A thumb-operated selector on a hoist's lever sets lift, neutral or lower by turning a pawl inside the lever 45° to either side.

Heights are from the lever's outer face, outward positive. The outer sheet lies from 0 to -1.9 with a 10 mm hole. The inner plate lies from -16.9 to -19.9 with a 7.5 mm hole in line. Between them sits the pawl, from -7.6 to -16.6, with a hexagon bore 8 mm across flats; it goes on from the inside after the selector. At test load the pawl pushes sideways with 2.1 kN.

The hoist's axis is 44 mm away, and a handwheel of 31 mm radius turns about it. On the side away from the axis, screw heads stand 3.0 mm above the face within the selector's sweep. Gloved hands, outdoors, 20,000 a year.

The pawl's push is the main load, so the shank is held in both sheets: 9.7 mm in the outer one and 7.2 mm in the inner. Between them is a hexagon of 7.8 mm for the pawl. Bending there is 2,100 x 6.3 x 11.1 / 17.4 = 8,400 N·mm, or about 170 MPa.

Diameters only shrink inward, so the selector drops in from outside. A groove of 8 mm just under the outer sheet takes a clip, which leaves 0.45 mm of end play.

The 16 mm hub stays 5 mm clear of the handwheel. The blade points away from the axis, is 7.5 mm wide and reaches 31 mm. Its underside is 3.5 mm above the lever, over the screw heads, and its end rises to 15 mm as a thumb piece with rounded edges.

A cranked handle on a stepped shank suits investment casting in 42CrMo4. The shank is then machined, and the piece is hardened and blackened.

The part in CadQuery (millimetres):

```python
"""Selector. z runs outward along the shank; the lever's outer face is at z = 62."""

from math import cos, pi
import cadquery as cq

EASY = 0.2
LOOSE = 0.3
LEVER_T = 1.9
LEVER_FACE = 62
STANDOFF_L = 18
LEVER_INSIDE = LEVER_FACE - LEVER_T
INNER_Z = LEVER_INSIDE - STANDOFF_L
SELECTOR_HUB = 16
SELECTOR_L = 31
SELECTOR_TOP = 73
BLADE_W, BLADE_Z, BLADE_TOP, THUMB_TOP, THUMB_Y, NECK_Y = 7.5, 65.5, 71, 77, -19, -12
SELECTOR_D, SELECTOR_HEX, SELECTOR_TIP, SELECTOR_GROOVE = 10, 8, 7.5, 8
CHANGE_PAWL_T, CHANGE_PAWL_Z = 9, 45.4


def stepped(z, *steps, edge=0.5):
    """Half section of a stepped round piece that starts at z; each step is (diameter, z of its end). Both ends are chamfered."""
    points = []
    for d, end in steps:
        points += [(d / 2, z), (d / 2, end)]
        z = end
    (r0, z0), (r1, z1) = points[0], points[-1]
    return [(0, z0), (r0 - edge, z0), (r0, z0 + edge), *points[1:-1], (r1, z1 - edge), (r1 - edge, z1), (0, z1)]


def revolved(section):
    return cq.Workplane("XZ").polyline(section).close().revolve(360, (0, 0, 0), (0, 1, 0))


def hexagon(across):
    return cq.Workplane("XY", origin=(0, 0, CHANGE_PAWL_Z)).polygon(6, across / cos(pi / 6))


SELECTOR_CLIP = (SELECTOR_GROOVE, 16, 1)
SELECTOR_SEAT, SELECTOR_UNDER, SELECTOR_CLIP_Z = CHANGE_PAWL_Z + CHANGE_PAWL_T + EASY, LEVER_FACE + EASY, LEVER_INSIDE - 1.25
SELECTOR_SHANK = stepped(INNER_Z + 0.2, (SELECTOR_TIP - LOOSE, CHANGE_PAWL_Z), (SELECTOR_D - LOOSE, SELECTOR_CLIP_Z),
                         (SELECTOR_GROOVE, SELECTOR_CLIP_Z + SELECTOR_CLIP[2] + 0.05), (SELECTOR_D - LOOSE, SELECTOR_UNDER + 1))


def selector_handle():
    hub, under = SELECTOR_HUB / 2, SELECTOR_UNDER
    # the blade rises to a thumb piece, and clears the screw heads on the lever's face
    side = (
        cq.Sketch()
        .polygon([(0, BLADE_Z), (-SELECTOR_L, BLADE_Z), (-SELECTOR_L, THUMB_TOP), (THUMB_Y, THUMB_TOP),
                  (NECK_Y, BLADE_TOP), (0, BLADE_TOP), (0, BLADE_Z)])
        .vertices(">>X[1] or >>X[2]").fillet(5).reset()
        .vertices("<X and >Y").fillet(3).reset()
    )
    blade = (
        cq.Workplane("YZ").placeSketch(side).extrude(BLADE_W / 2, both=True)
        .edges()
        .filter(lambda e: abs(abs(e.Center().x) - BLADE_W / 2) < 1e-3 and e.Center().z > BLADE_Z + 1 and e.Center().y < -1)
        .fillet(1.5)
    )
    section = (
        cq.Sketch()
        .polygon([(0, under), (hub, under), (hub, SELECTOR_TOP - 1.2), (3, SELECTOR_TOP), (0, SELECTOR_TOP), (0, under)])
        .vertices(">>X[1]").fillet(15).reset()
        .vertices(">>Y[1]").fillet(2).reset()
    )
    return blade.union(cq.Workplane("XZ").placeSketch(section).revolve(360, (0, 0, 0), (0, 1, 0)))


around_hexagon = hexagon(SELECTOR_HEX - EASY).circle(SELECTOR_D).extrude(SELECTOR_SEAT - CHANGE_PAWL_Z)

result = selector_handle().union(revolved(SELECTOR_SHANK)).cut(around_hexagon)
```
